- Shields a reversing camera on the lower rear plate of an off-road vehicle from branches, boots and thrown mud.
- Datum: the lens axis, square to the plate's outer face.
- Camera: 32 mm across, standing 15 out of the plate, lens 13 out.
- Clear view from the lens centre: at least 35 degrees upward and 40 to each side. Nothing in front of it or below.
- A gloved finger must reach the lens with a cloth, and water must run away.
- The plate is 5 mm steel and can be welded.
- One per vehicle, 50 a year.

Branches come from above and the sides, while mud must fall out, so I use a roof with two cheeks and leave the bottom open. It is one strip of 3 mm S235, laser cut, bent twice and welded to the plate by its rear edge.

The hood stands 40 out, 25 beyond the camera. Its roof is 22.5 above the axis inside, and its cheeks are 28.5 to each side. From the lens, 27 behind the front edge, that leaves about 40 degrees of view upward and 47 sideways.

The cheeks end 24 below the axis, 8 lower than the camera's body. Beside the camera 12.5 mm remains, and a finger reaches the lens from the front or below. Tumbling takes the burrs off the edges before welding; paint follows.

The model, in CadQuery:

```python
"""Camera hood. Y is the lens axis and Z points up; the rear edge, on the plate, lies at y = 20 and the front edge at y = -20."""

import cadquery as cq

SHEET_T, BEND_R = 3, 3
HOOD_W, HOOD_H, HOOD_L = 60, 48, 40
UP = (True, True, False)


def block(width, height, r):
    """A block standing on the hood's lower edge, with its two upper edges along Y rounded."""
    return (
        cq.Workplane("XY", origin=(0, 0, -HOOD_H / 2))
        .box(width, HOOD_L, height, centered=UP)
        .edges("|Y and >Z")
        .fillet(r)
    )


# HOOD_W and HOOD_H are measured to the middle of the sheet
outside = block(HOOD_W + SHEET_T, HOOD_H + SHEET_T / 2, BEND_R + SHEET_T)
inside = block(HOOD_W - SHEET_T, HOOD_H - SHEET_T / 2, BEND_R)

result = outside.cut(inside)
```
